A motor controller hangs under each arm of a drone. This part goes over the arm and holds the controller up against it.

Datum: on the tube's axis, below the centre of an 8 mm locating hole in the top of the tube. x runs outward along the arm.

- Tube: carbon, 50 mm outside, wall 1.5 mm. It must not be crushed at one point.
- Controller: under 1 kg, with a flat top 18 mm below the axis, hollowed out where the tube passes. It reaches from x = −110 to 34 and is about 74 mm wide on top.
- Four M4 screws pass down into the controller at x = −75 and 9, y = ±32.
- A motor guard begins at x = 36.
- The controller must not slide or turn on the arm.
- Vibration, rain and spray; 80,000 a year.

An arch as long as the controller, 144 mm, spreads the clamping along the tube. It is 2 mm thick, moulded in PA6-GF30.

Flanges 3.5 mm thick along both sides carry the four screws. Their undersides stop 0.2 mm above the controller's top. The screws therefore pull the arch onto the tube first, and then the joint closes solid.

A hollow peg of 7.85 mm dips 2.5 mm into the tube's hole. It fixes the position along the arm and stops turning, so neither depends on friction.

Below the tube's middle a round inside would be an undercut. There the walls spread slightly instead, so the core pulls straight down and the part drops over the tube from above. The peg and the screw holes point the same way, so no slide is needed. The outer end stays 2 mm clear of the guard.

The model, in CadQuery:

```python
"""Controller saddle. The origin is on the tube's axis, 110 mm farther out along the arm than the brief's datum."""

import math
import cadquery as cq

DRAFT = 1  # degrees, on mouldings
CLEAR = {3: 3.4, 4: 4.5, 5: 5.5, 6: 6.6}  # ISO 273 medium
TUBE_D = 50
PEG_AT, PEG_D = (-110, 0), 8  # locates the controller on the tube
TRAY_X0 = -220
TRAY_X1 = -76
TRAY_HALF = 38
TRAY_TOP = -18
ESC_BOLTS = [(x, y) for x in (-185, -101) for y in (-32, 32)]


def slope(degrees):
    return math.tan(math.radians(degrees))


def whole(half):
    """A closed outline from its right half."""
    return [*half, *[(-x, y) for x, y in reversed(half)]]


def post(spot, d, z0, z1, draft):
    """A round boss or hole, d across at z0 and narrowing by the draft."""
    high = abs(z1 - z0)
    cone = cq.Solid.makeCone(
        d / 2, d / 2 - high * slope(draft), high, cq.Vector(*spot, z0), cq.Vector(0, 0, z1 - z0)
    )
    return cq.Workplane(obj=cone)


def arch(d, half, x0, x1):
    """A round bar along the tube, with legs below it."""
    end = cq.Workplane("YZ", origin=(x0, 0, 0))
    legs = end.polyline(whole(half)).close().extrude(x1 - x0)
    return end.circle(d / 2).extrude(x1 - x0).union(legs)


def saddle_room():
    return arch(TUBE_D, [(TUBE_D / 2 + 1.6, -30), (TUBE_D / 2 - 0.03, 1)], TRAY_X0 - 30, TRAY_X1 + 30)


SADDLE_FOOT, SADDLE_EAR = TRAY_TOP + 0.2, 3.5  # it grips the tube and then closes solid on the controller's top, TRAY_TOP


def make_controller_saddle():
    above_foot = cq.Workplane("XY", origin=((TRAY_X0 + TRAY_X1) / 2, 0, SADDLE_FOOT)).box(
        TRAY_X1 - TRAY_X0 + 20, 2 * TRAY_HALF, 2 * TUBE_D, centered=(True, True, False)
    )
    ear_x0, ear_x1 = TRAY_X0 + 20, TRAY_X1 - 10
    ears = (
        cq.Workplane("XY", origin=((ear_x0 + ear_x1) / 2, 0, SADDLE_FOOT))
        .placeSketch(cq.Sketch().rect(ear_x1 - ear_x0, 2 * (TRAY_HALF - 1)).vertices().fillet(8))
        .extrude(SADDLE_EAR, taper=3)
    )
    bolts = (
        cq.Workplane("XY", origin=(0, 0, TRAY_TOP))
        .pushPoints(ESC_BOLTS)
        .circle(CLEAR[4] / 2)
        .extrude(-TRAY_TOP)
    )
    return (
        arch(TUBE_D + 4, [(TUBE_D / 2 + 3.4, -30), (TUBE_D / 2 + 1.98, 1)], TRAY_X0, TRAY_X1)
        .intersect(above_foot)
        .union(ears)
        .cut(saddle_room())
        .union(post(PEG_AT, PEG_D - 0.15, TUBE_D / 2 + 0.5, TUBE_D / 2 - 2.5, DRAFT))
        .cut(post(PEG_AT, PEG_D - 3, TUBE_D / 2 - 2.5, TUBE_D / 2 - 0.3, DRAFT))
        .cut(bolts)
    )


result = make_controller_saddle()
```
